- Carries the rear bearings of a router spindle, which must slide lengthwise as the shaft warms.
- Heights from the body's rear face, plus toward the tool.
- Body bore: 42 mm, 26 mm deep, ending at a lip of 40 mm bore.
- Bearings: 28 mm outside, from 3 to 19. A washer and wave springs, up to 27.9 mm across with 22 mm bores, fill 19 to 23.5 and push the outer rings rearward with 100 N.
- Shaft: 14.8 mm ahead of the bearings. Its end and a locknut reach back to -4.
- A cap behind leaves a room 42.2 mm wide back to -9.5.
- Three motor leads in a braid must pass from the coils to the cap. A sheet cover and an earth lug (M3) fix to the rear face.
- Side load 70 N.
- 3,000 a year.

The seat is a thick cup, turned from C45 and pressed into the body 0.035 mm tight. The springs push it forward, and the body's lip takes that force.

Its bore is 28.006 mm, so the outer rings slide with 0.006 mm of play. Pressing-in would spoil such a fit, so the bore is ground only afterwards, true to the body. It is 28.5 mm deep; the 2.5 mm floor left at the front has an 18 mm hole for the shaft and backs the springs. A relief in the corner frees the grinding wheel.

At 31 mm long, the seat stands 5 mm out of the body and so covers the locknut too.

The 7 mm wall has room for the rest. A 4.5 mm hole on a 17.5 mm radius takes the leads, countersunk at both ends to spare the braid. On the same circle are three tapped M3 holes for the cover and a fourth for the earth screw alone.

The part in CadQuery (millimetres):

```python
"""Rear seat. Its rear face is at z = 0, which is -5 from the body's rear face; plus is toward the tool."""

from math import cos, radians, sin, tan
import cadquery as cq

EDGE, LEAD_IN = 0.3, 0.5  # chamfers
PRESS = 0.035
SLIP = 0.006
RUN_OUT = 0.4
RUN_OUT_W = 1.2
SEAT_D = 42
REAR_D = 28
SEAT_H, SEAT_BORE_H, SEAT_HOLE_D = 31, 28.5, 18
LEAD_D = 4.5
LEAD_ANGLE = 270
EARTH_ANGLE = 150
COVER_SCREW_R, COVER_SCREW_ANGLES = 17.5, (90, 210, 330)
M3_TAPPED = 8.5
M3_DRILLED = 10.5
COARSE = {2: 0.4, 3: 0.5, 4: 0.7}


def polar(r, angle):
    return (r * cos(radians(angle)), r * sin(radians(angle)), 0)


def blind_hole(d, depth, drill, drilled):
    """A hole up from the origin, ending in the drill's point; a tapped one goes on at its core size."""
    return (
        cq.Workplane("XZ")
        .polyline([
            (0, 0),
            (d / 2, 0),
            (d / 2, depth),
            (drill / 2, depth),
            (drill / 2, drilled),
            (0, drilled + drill / 2 / tan(radians(59))),
        ])
        .close()
        .revolve(360, (0, 0, 0), (0, 1, 0))
    )


seat = (
    cq.Workplane("XY")
    .circle((SEAT_D + PRESS) / 2)
    .extrude(SEAT_H)
    .faces(">Z").edges().chamfer(LEAD_IN)
    .faces("<Z").workplane()
    .cboreHole(SEAT_HOLE_D, REAR_D + SLIP, SEAT_BORE_H)  # ground once the seat is pressed in; the outer rings slide in it
    .faces("<Z").edges().chamfer(EDGE)
)
run_out = (
    cq.Workplane("XY", origin=(0, 0, SEAT_BORE_H - RUN_OUT_W))
    .circle((REAR_D + RUN_OUT) / 2)
    .extrude(RUN_OUT_W)
)
lead_hole = (
    cq.Workplane("XY", origin=polar(COVER_SCREW_R, LEAD_ANGLE))
    .circle(LEAD_D / 2)
    .extrude(SEAT_H)
)
seat = (
    seat.cut(run_out)
    .cut(lead_hole)
    .edges("%CIRCLE").edges(cq.selectors.RadiusNthSelector(0))
    .chamfer(EDGE)
)

screw_hole = blind_hole(3, M3_TAPPED, 3 - COARSE[3], M3_DRILLED)
for angle in [*COVER_SCREW_ANGLES, EARTH_ANGLE]:
    seat = seat.cut(screw_hole.translate(polar(COVER_SCREW_R, angle)))

result = seat
```
